Each leg of the robot's stand has a removable cover: a sloping tread with an upright wall along each long edge. This is the wall, 3,200 a year.

Measure x from the stand's centre along the leg, and z up from the underside of the stand's steelwork, which is 3 mm above the floor.
- The tread's underside falls in a straight line from z = 140.5 at x = 146 to zero at x = 720. The wall is welded to it.
- The stand's top plate ends at x = 145.
- Inside the wall stands a steel rib, with M8 threads at (204, 107), (163, 13) and (540, 13). Washers are 16 mm across.

A fitter may step on the tread's edge: 1,000 N, all on one wall. The wall doesn't touch the floor. It is kicked, mopped and seen.

With no contact on the floor, the step's 1,000 N would all go through the three screws. A foot at the low tip would load the outer one most: 1,000 × 525 / 357 = 1,470 N, or 121 MPa of bearing pressure on 8 × 1.52 mm, even without friction under the heads. The holes stand that in this sheet.

The low end wouldn't stand the step by itself. With the foot at x = 708, the wall is only 12.2 mm high at x = 670. Even with the tread as its flange, it would be bent there to about 1,000 × 38 / (1.52 × 12.2² / 3) = 500 MPa, and 304 yields at about 210 MPa. So I ask the tread's designer for a wedge of rigid PVC that stands on the floor: glued under the tread's low end from x = 675 to 715, 280 mm wide, and 14 mm high falling to 4.2 mm. Only with this wedge does the wall stand the step. It belongs to the tread, so the model below doesn't show it. Rubber could give too much, for the wall yields once its tip sinks about 0.3 mm. For the same reason the leg's screws must be tightened where the robot will stand, with the wedge pressed to the floor and any gap left under it shimmed. A foot at x = 675, where the wedge begins, bends the wall most at x = 630, where it is 22 mm high: even without the wedge that is about 1,000 × 45 / (1.52 × 22² / 3) = 180 MPa, which 304 stands. The wall itself still clears the floor, and thicker sheet isn't needed then.

I use stainless 304, which needs no coating that boots and mops would wear off, and which can be welded to the tread without later plating. The wall is a flat laser-cut blank.

Its top edge follows the tread's underside. It starts at x = 146, 1 mm clear of the top plate. At the low end it stops at x = 708, where it is still 2.9 mm high, because a full wedge would end in a sharp point.

The holes are 9 mm for M8, so the welded leg still finds all its threads.

CAD program (OpenSCAD, mm):

```openscad
// Leg side, drawn lying flat: x is the brief's x, y is the brief's z, and the sheet's thickness runs along z.

$fn = 96;

m8_clearance = 9;

half = 145;
reach = 720;
high = 142;
sheet = 1.52;
screws = [[204, 107], [163, 13], [540, 13]];

leg_start = half + 1;
leg_top = high - sheet;

eps = 0.1;

function leg_height(x) = leg_top * (reach - x) / (reach - leg_start);

module leg_side_outline() {
    tip = reach - 12;
    polygon([[leg_start, 0], [tip, 0], [tip, leg_height(tip)], [leg_start, leg_top]]);
}

difference() {
    linear_extrude(height = sheet)
        leg_side_outline();
    for (p = screws)
        translate([p[0], p[1], -eps])
            cylinder(d = m8_clearance, h = sheet + 2 * eps);
}
```
